- Closes the underside of a robot's base and carries a small circuit board inside it. Datum: the base's vertical axis at bench level, x to the rear.
- Seat in the casting 6 mm above the bench. The opening is a circle of 90 mm radius drawn out to the rear as far as x 105, y ±46.
- M4 threads on a 97.5 mm radius at 60° and every 48° from there, six in all, and at x 105, y ±50.
- Screw heads must stay off the bench.
- A motor ends 3 mm above the seat's level, so nothing may rise under it.
- Board: 60 x 62 mm, centred at x -50, four holes spaced 50 x 52, held 6 mm or more above the plate.
- A seal lies in the casting.
- Splashes reach it from the bench. 1,200 a year.

Only 6 mm lie between seat and bench, and they must hold the plate and its screw heads. A 2 mm sheet and 2.2 mm button heads leave 1.8 mm free. Mild steel, laser cut and zinc plated, is stiff enough at that thickness with eight screws round the edge.

The outline follows the opening: a 102 mm radius in front, drawn out to x 111 at the rear. It covers the opening by at least 6 mm all round and takes the screws outside the seal.

The plate stays flat under the motor. The board sits forward, where there is height, on clinched standoffs in four 4.2 mm holes. These standoffs are closed at the end and flush below, so they let no water in and need no screw heads underneath.

CAD program (CadQuery, mm):

```python
"""Bottom plate. Origin: on the base's axis, at the plate's lower face, 4 mm above the bench."""

import math
import cadquery as cq

CLEARANCE = {2.5: 2.9, 3: 3.4, 4: 4.5, 5: 5.5, 6: 6.6, 8: 9, 10: 11}
BOTTOM_R = 102
BOTTOM_THICK = 2
BOTTOM_SCREW_R = 97.5
TONGUE_SCREW = (105, 50)
BOARD_X = -50
BOARD_HOLES = [(x, y) for x in (-25, 25) for y in (-26, 26)]
STANDOFF_HOLE = 4.2


def polar(radius, angle, about=(0, 0)):
    return (about[0] + radius * math.cos(math.radians(angle)), about[1] + radius * math.sin(math.radians(angle)))


def tangents(arcs):
    """For each arc (u, v, radius), the direction of the line that leaves it for the next."""
    return [math.atan2(b[1] - a[1], b[0] - a[0]) + math.asin((a[2] - b[2]) / math.dist(a[:2], b[:2])) for a, b in zip(arcs, [*arcs[1:], arcs[0]])]


def outline(arcs):
    """A closed line of arcs (u, v, radius) and their tangents, anticlockwise."""
    ways = tangents(arcs)
    on = lambda arc, way: (arc[0] + arc[2] * math.sin(way), arc[1] - arc[2] * math.cos(way))
    line = cq.Workplane("XY").moveTo(*on(arcs[0], ways[-1]))
    for k, arc in enumerate(arcs):
        turn = (ways[k] - ways[k - 1]) % math.tau
        line = line.threePointArc(on(arc, ways[k - 1] + turn / 2), on(arc, ways[k]))
        line = line.lineTo(*on(arcs[(k + 1) % len(arcs)], ways[k]))
    return line.close()


def bottom_outline():
    return [(0, 0, BOTTOM_R), (101, -46, 10), (101, 46, 10)]


def bottom_screws():
    return [TONGUE_SCREW, *[polar(BOTTOM_SCREW_R, 60 + 48 * k) for k in range(6)], (TONGUE_SCREW[0], -TONGUE_SCREW[1])]


def board_places():
    return [(BOARD_X + x, y) for x, y in BOARD_HOLES]


result = (
    outline(bottom_outline())
    .extrude(BOTTOM_THICK)
    .faces(">Z")
    .workplane(origin=(0, 0, 0))
    .pushPoints(bottom_screws())
    .hole(CLEARANCE[4])
    .pushPoints(board_places())
    .hole(STANDOFF_HOLE)
)
```
